A guided carriage is driven by a cylinder whose rod ends in a hinge. This bracket joins the two. Origin: the hinge pin's axis, at the middle of the joint.

The carriage's face lies 44 mm above, parallel to the rod. It has four M6 threads, 18 mm apart along the stroke and 42 mm across; the screws' heads, 10 mm in diameter, sit on the bracket's side.

The rod's tongue with its bushes is 12 mm wide and rounded at 15 mm radius. The pin is 7.95 mm across, with retaining rings whose inner faces are 30.2 mm apart. With the bracket upright and the rod retracted, screw heads of the frame stand 17 mm behind the pin.

The thrust at the pin alternates between 1,963 N push and 1,649 N pull for the machine's life, and stopping the carriage gives blows of about 1.9 kN. One per cylinder, 600 cylinders yearly.

Thrust acts 44 mm from the screws, so the screws hold a moment of 86 N m over an 18 mm pitch: 86,400/18/2 = 2.4 kN each.

I make a clevis with two cheeks, 30 mm long in the stroke direction and 8.9 mm thick, under a pad of 30 × 56 × 9 mm. The 15 mm half-width keeps 2 mm from the frame's screw heads. The slot is 12.2 mm wide, with a lead-in, and the cheeks are 30 mm over all, 0.1 mm inside each ring.

Under the pad the cheeks see 1,963 × 35/2,670 = 26 MPa, but the pad bends where they join it. With a pad of 5 mm I estimate ±125 MPa in that corner. A larger fillet would help, yet the screw heads begin 16 mm from the middle, which leaves R1.

The material is 7075-T6, but hard anodising can bring its endurance down from 160 MPa to about 60, half of what that corner would see. So the pad is 9 mm thick, the extra 4 mm being toward the pin, and takes screws 4 mm longer. R1 is sharper beside a thicker pad, which adds about a fifth: the corner sees about 125 × (5/9)² × 1.2 = ±46 MPa.

It is milled cheeks up on a carrier, the pin hole reamed in line through both cheeks, then bead blasted and hard anodised.

The part in build123d (millimetres):

```python
"""Bracket. A clevis: its origin is on the pin, and its pad is up."""

from build123d import *

EDGE = 0.3  # broken edges
LEAD = 0.5  # lead-in chamfers
TONGUE_T = 10
EYE_FLANGE_T = 1
PIN_D = 8
PAD_W, PAD_L, PAD_T, PAD_R, PAD_H = 30, 56, 9, 2.5, 44  # so thick because hard anodising lowers the alloy's endurance
PAD_HOLE, PAD_PITCH = 6.6, (18, 42)  # for four M6 screws, whose heads clear the cheeks and their fillets
FORK_W, FORK_TIP, FORK_CHAMFER = 30, 8, 7.5
FORK_ROOT_R = 1  # the fillet under the pad, where the cheeks hand the thrust's moment to the screws
FORK_GAP = TONGUE_T + 2 * EYE_FLANGE_T + 0.2  # with play beside the bushes' flanges

with BuildPart() as bracket:
    with BuildSketch(Plane.XZ) as cheek:
        with Locations((0, -FORK_TIP)):
            Rectangle(PAD_W, FORK_TIP + PAD_H - PAD_T, align=(Align.CENTER, Align.MIN))
        chamfer(cheek.vertices().group_by(Axis.Y)[0], FORK_CHAMFER)
    extrude(amount=FORK_W / 2, both=True)
    with BuildSketch(Plane.YZ):  # the slot; its mouth has a lead-in
        wall = [(FORK_GAP / 2 + LEAD, -FORK_TIP), (FORK_GAP / 2, LEAD - FORK_TIP), (FORK_GAP / 2, PAD_H)]
        Polygon(wall + [(-y, z) for y, z in wall[::-1]], align=None)
    extrude(amount=PAD_W, both=True, mode=Mode.SUBTRACT)
    with BuildSketch(Plane.XY.offset(PAD_H)):
        RectangleRounded(PAD_W, PAD_L, PAD_R)
        with GridLocations(*PAD_PITCH, 2, 2):
            Circle(PAD_HOLE / 2, mode=Mode.SUBTRACT)
    extrude(amount=-PAD_T)
    fillet([e for e in bracket.edges().filter_by(Axis.X).group_by(Axis.Z)[-2] if abs(abs(e.center().Y) - FORK_W / 2) < 1e-3], FORK_ROOT_R)
    with Locations(Plane.XZ.offset(FORK_W / 2)):
        CounterSinkHole(PIN_D / 2, PIN_D / 2 + EDGE, FORK_W, 90)

result = bracket.part
```
